Needed: a seat for a hose clamp near the end of a short boom beside a robot's tool.

- The boom is a steel tube, 30 mm outside with 3 mm walls. The last 220 mm of it is free.
- Operators must be able to slide the seat along the boom, turn it to suit the hose, and fix it with hand tools.
- The clamp is a bought plastic one, 74 mm wide and 50 mm long, with two M6 screws 56 mm apart that reach 7.5 mm below its foot. Its width lies along the boom, so the hose crosses it.
- The hose's centre is 36 mm above the clamp's foot. It may tug with 100 N in any direction.
- The wrist swings fast, so keep it light.
- Chips and dust. 1,000 a year.

A square bar gives the clamp a flat foot and needs no shaping, so I saw 104 mm off 46 mm square 6061-T6. That takes the 74 mm clamp and leaves over 100 mm of the free boom to slide along.

A 30.25 mm bore runs through it and slides on the tube. The wall at its thinnest is (46 − 30.25) / 2 = 7.9 mm. The clamp's screws reach 7.5 mm, so they hold in nearly the whole wall and don't touch the boom.

Two M6 set screws, 60 mm apart in a side face, fix it at any place and angle. The hose's centre is 23 + 36 = 59 mm from the boom's axis, so a 100 N tug turns the block with 5.9 Nm. If each screw presses with 2 kN, friction at the screw and at the opposite wall holds 2 × 2 × 0.15 × 2,000 × 0.015 = 18 Nm.

One end also has two M4 threads.

The part in CadQuery (millimetres):

```python
"""Boom block."""

import math
import cadquery as cq

PITCH = {3: 0.5, 4: 0.7, 5: 0.8, 6: 1, 8: 1.25, 10: 1.5, 12: 1.75, 16: 2, 20: 2.5}
DRILL_POINT = 140
BOOM_D = 30
BLOCK = 46
BLOCK_LENGTH = 104
CLAMP_SCREW_HALF = 28


def tapped_hole(size, depth):
    """A tapped hole with its drilled end, from the origin down along -x."""
    r = (size - PITCH[size]) / 2
    drilled = depth + 2 * PITCH[size]
    tip = r / math.tan(math.radians(DRILL_POINT / 2))
    return (
        cq.Workplane("XY")
        .polyline([(0, 0), (0, size / 2), (-depth, size / 2), (-depth, r), (-drilled, r), (-drilled - tip, 0)])
        .close()
        .revolve(360, (0, 0, 0), (1, 0, 0))
    )


# boom bore
block = (
    cq.Workplane("YZ")
    .rect(BLOCK, BLOCK)
    .circle((BOOM_D + 0.25) / 2)
    .extrude(BLOCK_LENGTH / 2, both=True)
)

# hose clamp screws, open into the bore
block = (
    block.copyWorkplane(cq.Workplane("XY", origin=(-16, 0, BLOCK / 2)))
    .pushPoints([(-CLAMP_SCREW_HALF, 0), (CLAMP_SCREW_HALF, 0)])
    .circle(6 / 2)
    .cutBlind(-11)
)

# block screws, open into the bore
block = (
    block.copyWorkplane(cq.Workplane("XZ", origin=(0, BLOCK / 2, 0)))
    .pushPoints([(-30, 0), (30, 0)])
    .circle(6 / 2)
    .cutBlind(11)
)

# end holes
end_hole = tapped_hole(4, 8)
for y, z in ((17, -17), (-17, 17)):
    block = block.cut(end_hole.translate((BLOCK_LENGTH / 2, y, z)))

result = block
```
